As the first reduction in a servo, this wheel is driven by a brass motor pinion of 9 teeth, module 0.3, 20° and profile shift 0.4, whose axis is 4.32 mm away, and turns 2.1 times slower, at about 8,900 rpm. It hands up to 32 mN m to a steel pinion on its own axis, which ends in ten module 0.3 stub teeth with the same shift, turned down to 3.0 mm. From the wheel's underside, the case lies 0.2 mm below and another wheel passes 1.9 mm above; it runs in grease, and our finest cutter is module 0.3. Quantity: 10,000 a year.

The pinion and the centre distance settle the teeth: 19 of module 0.3, 6.3 mm across the tips. The tooth force is small, 32 mN m / 2.85 mm = 11 N.

That load allows titanium grade 2. It is lighter than steel, which suits a fast gear, and it needs no heat treatment. But bare titanium tends to gall and wear where teeth slide, even in grease, so a life run against the brass pinion has to show whether the flanks need a hard coating. The other price is that no margin is left: by estimate the flanks are just past first yield at stall, which has to be tested.

The disc is turned from bar, broached and hobbed. It is 1.5 mm thick, which leaves 0.4 mm under the wheel above.

The hole has the shape of the pinion's stub teeth, with a tip circle of 2.98 mm. The stubs bite in at their tips, by 0.02 mm on the diameter, to hold the wheel true, while their flanks carry the torque. Almost 1 mm of rim stays between hole and tooth roots.

The part in CadQuery (millimetres):

```python
"""First wheel."""

import math
import cadquery as cq

# module, pinion, wheel
STAGE_1 = (0.3, 9, 19)
STAGE_2 = (0.3, 10, 43)
PINION_SHIFT = 0.4
PRESSURE_ANGLE, BACKLASH, DEDENDUM = 20, 0.01, 1.25
FIRST_FACE = 1.5
STUB_TIGHT = 0.02


def polar(radius, degrees):
    return (radius * math.cos(math.radians(degrees)), radius * math.sin(math.radians(degrees)))


def wheel_d(stage):
    module, _, wheel = stage
    return module * (wheel + 2)


def stub_d(stage):
    """A pinion's teeth are turned down to its pitch circle where they enter the wheel."""
    module, pinion, _ = stage
    return module * pinion


def toothed(module, teeth, tip_d, shift=0, angle=PRESSURE_ANGLE):
    """Section of an involute gear with a tooth on +x."""
    pressure = math.radians(angle)
    pitch, tip = module * teeth / 2, tip_d / 2
    base, root = pitch * math.cos(pressure), pitch + module * (shift - DEDENDUM)
    thickness = module * (math.pi / 2 + 2 * shift * math.tan(pressure)) - BACKLASH

    def half(radius):
        roll = math.acos(min(base / radius, 1))
        return math.degrees(thickness / (2 * pitch) + math.tan(pressure) - pressure - math.tan(roll) + roll)

    foot, step = max(base, root), 360 / teeth
    flank = (foot + tip) / 2
    section = cq.Workplane("XY").moveTo(*polar(root, -half(foot)))
    for k in range(teeth):
        middle = k * step
        if root < foot:
            section = section.lineTo(*polar(foot, middle - half(foot)))
        section = (
            section
            .threePointArc(polar(flank, middle - half(flank)), polar(tip, middle - half(tip)))
            .threePointArc(polar(tip, middle), polar(tip, middle + half(tip)))
            .threePointArc(polar(flank, middle + half(flank)), polar(foot, middle + half(foot)))
        )
        if root < foot:
            section = section.lineTo(*polar(root, middle + half(foot)))
        section = section.threePointArc(
            polar(root, middle + step / 2), polar(root, middle + step - half(foot))
        )
    return section.close()


def wheel_section(stage):
    module, _, wheel = stage
    return toothed(module, wheel, wheel_d(stage))


def stub_section(stage):
    """The toothed hole of a wheel: the stubs of its pinion bite in at their tips."""
    module, pinion, _ = stage
    return toothed(module, pinion, stub_d(stage) - STUB_TIGHT, PINION_SHIFT)


stage = STAGE_1
face = FIRST_FACE
next_stage = STAGE_2

gear = wheel_section(stage).extrude(face).cut(stub_section(next_stage).extrude(face))

result = gear
```
